The incubator's connection panel sits in a recess low in the back, and this part is the ledge it stands on. Heights are from the floor; depths are measured forward from the cabinet's rear face; sideways from the middle.

- The cabinet's floor sheet has its top at 23.5 mm. Its rear rim rises to 48 mm, with its inner face 1.5 mm forward.
- The window for the panel ends 307 mm to each side.
- The panel's lower edge stands at 48 mm height, between 20 and 21.5 mm forward. Two tongues below it, 20 × 1.5 mm and 2.5 mm long, are centred 240 mm to each side. They locate the panel, which is lifted out for service.
- A hose grommet in the floor begins 35 mm forward, and a fan hangs in front of the panel from 50 mm height.

The panel weighs about 1 kg with its fittings. Room air, dry. Plan for 1,500 a year.

A ledge with two locating slots is enough here, since the panel weighs only about 10 N. I bend it as an angle from 1.5 mm galvanised sheet and weld it to the cabinet's floor, to be powder-coated with the housing.

The flat is level with the rear rim at 48 mm and runs 32.5 mm forward from it. The front leg drops 24.5 mm to the floor sheet. With rim and floor it closes a box about 34 × 26 mm, which stiffens the long lower edge of the window. The leg stays 1 mm behind the hose grommet.

The slots are 20.6 × 2 mm. They leave the tongues 0.3 mm at each end and 0.25 mm on each face, so the panel drops in by hand and still stands in its place. They lie about 9 mm from the bend and aren't distorted by it. At 613 mm long, the sill leaves 0.5 mm at each end of the window.

The model, in FreeCAD:

```python
"""Sill.

z = 0 is its top face, 48 mm above the floor. y = 0 lies 20 mm forward of the
cabinet's rear face, and y grows toward the rear. x = 0 is the middle.
"""

import math

import FreeCAD as App
import Part
from FreeCAD import Vector

D = 632
T = 1.5
BASE_Z = 22
SILL_Z = 48
WINDOW_X = 307
PANEL_Y = 612
TONGUE_X = 240
TONGUE_W = 20
SILL_LAP = 14

width = 2 * WINDOW_X - 1
x = -width / 2
back = D - T - PANEL_Y
front = -SILL_LAP
bottom = BASE_Z + T - SILL_Z

# Bent sheet: the inside radius is T, the outside radius 2 * T
bend_y, bend_z = front + 2 * T, -2 * T
k = math.sqrt(0.5)

# The section lies in y and z, its width along x
outer = Part.Arc(
    Vector(x, bend_y, 0),
    Vector(x, bend_y - 2 * T * k, bend_z + 2 * T * k),
    Vector(x, front, bend_z),
)
inner = Part.Arc(
    Vector(x, front + T, bend_z),
    Vector(x, bend_y - T * k, bend_z + T * k),
    Vector(x, bend_y, -T),
)
section = Part.Wire([
    Part.makeLine(Vector(x, back, 0), Vector(x, bend_y, 0)),
    outer.toShape(),
    Part.makeLine(Vector(x, front, bend_z), Vector(x, front, bottom)),
    Part.makeLine(Vector(x, front, bottom), Vector(x, front + T, bottom)),
    Part.makeLine(Vector(x, front + T, bottom), Vector(x, front + T, bend_z)),
    inner.toShape(),
    Part.makeLine(Vector(x, bend_y, -T), Vector(x, back, -T)),
    Part.makeLine(Vector(x, back, -T), Vector(x, back, 0)),
])
part = Part.Face(section).extrude(Vector(width, 0, 0))

slot_x, slot_y = TONGUE_W + 0.6, T + 0.5
for tongue_x in (-TONGUE_X, TONGUE_X):
    corner = Vector(tongue_x - slot_x / 2, -T / 2 - slot_y / 2, -2)
    part = part.cut(Part.makeBox(slot_x, slot_y, 4, corner))

result = part
Part.show(result)
```
